A sawhorse's top slides up and down on two of these, 120,000 a year. The datum is the upper end, which carries 980 N from a steel U bracket, 25.2 mm wide inside with 1 mm bend radii; two 8 mm cross bolts, 17 and 42 mm down, retain it. It runs in two guides, each 25.8 mm square. An 8 mm locking pin, parallel to the bolts, stays 696 mm above the floor and must engage 77, 127, 177, 277, 377, 477 and 577 mm down. The upper guide lies 20 mm above the pin, the lower one's bottom edge 162 mm below it, and the post must not pull out upward. At the lowest setting the datum is 773 mm above the floor. Fully raised, it takes a 220 N sideways push 584 mm above the upper guide, square to the pin. Outdoor use.

The push gives 220 × 584 = 128 Nm at the upper guide. A 25 x 25 x 1 mm S235 tube sees 182 MPa there, plus 10 MPa from the load, and runs in the guides with 0.8 mm of play. The pin bears on two 1 mm walls at 980/16 = 61 MPa.

The length is 757 mm. Lowered, the post clears the floor by 16 mm; raised, it still reaches 18 mm below the lower guide.

Pin holes are 8.5 mm, so the pin enters by hand, and bolt holes 8.4 mm. A 4.9 mm hole in one wall, 746 mm down, takes a blind rivet. Its head meets the lower guide 2 mm above the top setting and keeps the post in.

Two upper edges have 0.7 mm chamfers that clear the bracket's bends, so the post's end carries the load and not the bolts.

It is sawn, drilled from the top end so that pairs match, chamfered on a belt and zinc plated.

The model, in FreeCAD:

```python
"""Post."""

from math import asin, atan2, cos, degrees, hypot, radians

import FreeCAD as App
import Part
from FreeCAD import Vector

FOOTPRINT, HEIGHT = 582, 1000
TUBE, TUBE_R = 25, 2
WALL = 1
SHEET = 2
M8_HOLE = 8.4
PIVOT_Y = 36
PIVOT_Z = 696
REACH = FOOTPRINT / 2 - PIVOT_Y
SPLAY = degrees(atan2(REACH, PIVOT_Z) - asin(TUBE / 2 / hypot(REACH, PIVOT_Z)))
COS = cos(radians(SPLAY))
LATCH_AT = 158
MIDDLE_DROP = LATCH_AT * COS
GUIDE_H = 26
BOLTS = (19, 44)  # below the U bracket's upper face, which lies SHEET above the post's end
POST_LENGTH, POST_CHAMFER = 757, 0.7
POST_TOP = HEIGHT - TUBE - SHEET
PIN_HOLE = 8.5
HEIGHTS = (800, 850, 900, 1000, 1100, 1200, 1300)
POST_HOLES = [POST_TOP - PIVOT_Z + h - HEIGHT for h in HEIGHTS]
RISE = HEIGHTS[-1] - HEIGHT + 2
PIP_HOLE = 4.9
PIP_HEAD = (9.5, 1.8)
PIP_AT = POST_TOP - (PIVOT_Z - MIDDLE_DROP - GUIDE_H / 2 - RISE - PIP_HEAD[0] / 2)


def rounded_bar(size, r, length):
    bar = Part.makeBox(size, size, length, Vector(-size / 2, -size / 2, -length))
    return bar.makeFillet(r, [e for e in bar.Edges if e.BoundBox.ZLength > length / 2])


def tube(length, size=TUBE, wall=WALL, r=TUBE_R):
    return rounded_bar(size, r, length).cut(rounded_bar(size - 2 * wall, r - wall, length))


def chamfer(x):
    y = -TUBE / 2
    corners = [
        Vector(x + WALL, y, 0),
        Vector(x, y, WALL),
        Vector(x - WALL, y, 0),
        Vector(x, y, -WALL),
    ]
    wire = Part.makePolygon(corners + corners[:1])
    return Part.Face(wire).extrude(Vector(0, TUBE, 0))


def cross_hole(diameter, z):
    return Part.makeCylinder(diameter / 2, 2 * TUBE, Vector(-TUBE, 0, z), Vector(1, 0, 0))


chamfers = [chamfer(side * (TUBE / 2 + WALL - POST_CHAMFER)) for side in (-1, 1)]
pin_holes = [cross_hole(PIN_HOLE, -s) for s in POST_HOLES]
bolt_holes = [cross_hole(M8_HOLE, SHEET - s) for s in BOLTS]
pip_hole = Part.makeCylinder(
    PIP_HOLE / 2, 2 * WALL, Vector(0, TUBE / 2, -PIP_AT), Vector(0, -1, 0)
)

post = tube(POST_LENGTH).cut(chamfers + pin_holes + bolt_holes + [pip_hole])

result = post
Part.show(result)
```
